- Raises a humanoid's head above its shoulders and turns with the neck's yaw actuator.
- Datum: the actuator's seam, z = 0, on the yaw axis, x to the robot's right, z up.
- Actuator output: a 60 collar up to z = 2.5, then a body 49.96 across up to z = 16. Six radial M3 threads, 6 deep, at z = 11.5, at 60, 90, 120, 240, 270 and 300° from x.
- Neck bracket, which carries the head's pitch actuator: its 8 mm foot stands at z = 60, with four M3 × 16 screws on a 34 circle, at 45° to x, and a 14 mm cable hole.
- Three 3 mm cables come up through the actuator's middle.
- The trunk's cover leaves a round opening of about 78 mm at z = 41.
- Load: a head of about 2 kg, 5 N m peak.
- Visible from outside. Five a year.

Five newton metres is little: on six screws at 25 mm radius it makes 33 N each. The shape follows from reach and cables, so I turn a plain cup upside down in 6061 and anodise it black, as it can be seen.

The 50 mm bore slips over the actuator's body and the rim stands on its collar. The outside is 64 mm, which leaves 7 mm of air in the cover's opening and a wall of 7 mm. That is too thick for a short M3 screw, so each of the six seats is sunk 3 mm. Four millimetres of wall remain under the head, and an M3 × 8 gets 4 mm of thread in the actuator.

The roof is 8 mm thick, so the bracket's 16 mm screws use all of its thread. A 20 mm hole in it passes the cables, with room to spare round the bracket's 14 mm hole.

The part in CadQuery (millimetres):

```python
"""Neck post. Sits on the neck's yaw module; its origin is that module's seam."""

import cadquery as cq

LEAD_IN = 0.5
CLEAR = {2.5: 2.9, 3: 3.4, 4: 4.5, 5: 5.5, 6: 6.6, 8: 9}
NECK_DECK_Z = 450
NECK_POST_D = 64
NECK_POST_TOP = 550
NECK_SERVO_D = 50
NECK_SERVO_TUBE = 60
NECK_SERVO_CASE = 40
COLLAR = 2.5
RADIAL_Z = 11.5
RADIAL_ANGLES = (60, 90, 120, 240, 270, 300)
SPOTFACE = 1
SPOT_D = 6.5
NECK_CIRCLE = 34

NECK_SEAM = NECK_DECK_Z + NECK_SERVO_CASE


def radial_holes(body, tube, z):
    """The seats of the screws that hold a link on a module, in the module's own frame."""
    seat = cq.Workplane("YZ", origin=(tube / 2 - SPOTFACE, 0, z))
    screw = seat.circle(SPOT_D / 2).extrude(9).union(seat.circle(CLEAR[3] / 2).extrude(-6))
    for a in RADIAL_ANGLES:
        body = body.cut(screw.rotate((0, 0, 0), (0, 0, 1), a))
    return body


top = NECK_POST_TOP - NECK_SEAM
bore_r = NECK_SERVO_D / 2
post_r = NECK_POST_D / 2

part = (
    cq.Workplane("XZ")
    .polyline([
        (bore_r, COLLAR + LEAD_IN),
        (bore_r + LEAD_IN, COLLAR),
        (post_r - LEAD_IN, COLLAR),
        (post_r, COLLAR + LEAD_IN),
        (post_r, top - 2),
        (post_r - 2, top),
        (10, top),
        (10, top - 8),
        (bore_r, top - 8),
    ])
    .close()
    .revolve(360, (0, 0, 0), (0, 1, 0))
)
part = radial_holes(part, NECK_SERVO_TUBE, RADIAL_Z)
part = part.cut(
    cq.Workplane("XY", origin=(0, 0, top))
    .polarArray(NECK_CIRCLE / 2, 45, 360, 4)
    .circle(3 / 2)
    .extrude(-8)
)

result = part
```
